- Job: quieten a steel ball as it drops into a scoring well of a table game.
- The well is a round, flat-floored recess in lacquered wood, 34.5 mm across and 14 mm deep. The pad lies on its floor.
- The ball is 31.75 mm across, weighs 131 g and falls about 33 mm.
- Fingers must still be able to grip the ball, and the pad must stay behind when it is lifted out.
- Dry indoor use.
- Six go into each game: 120,000 a year.

Each landing brings only 0.131 × 9.81 × 0.033 = 0.04 J, so a thin soft layer should be enough to take the click out of steel on wood; a listening test will settle it. I choose 1 mm felt with an adhesive back, which stays down when the ball is lifted.

The pad is a plain disc, so a steel-rule die can cut it from sheet at this volume. At 33.5 mm across it has 0.5 mm of room all round. It drops in without rucking against the wall of the well, and still covers the whole area where the ball can touch the floor.

CAD program (CadQuery, mm):

```python
"""Pad."""

import cadquery as cq

WELL_D = 34.5
PAD_D = WELL_D - 1
PAD_T = 1

result = cq.Workplane("XY").circle(PAD_D / 2).extrude(PAD_T)
```
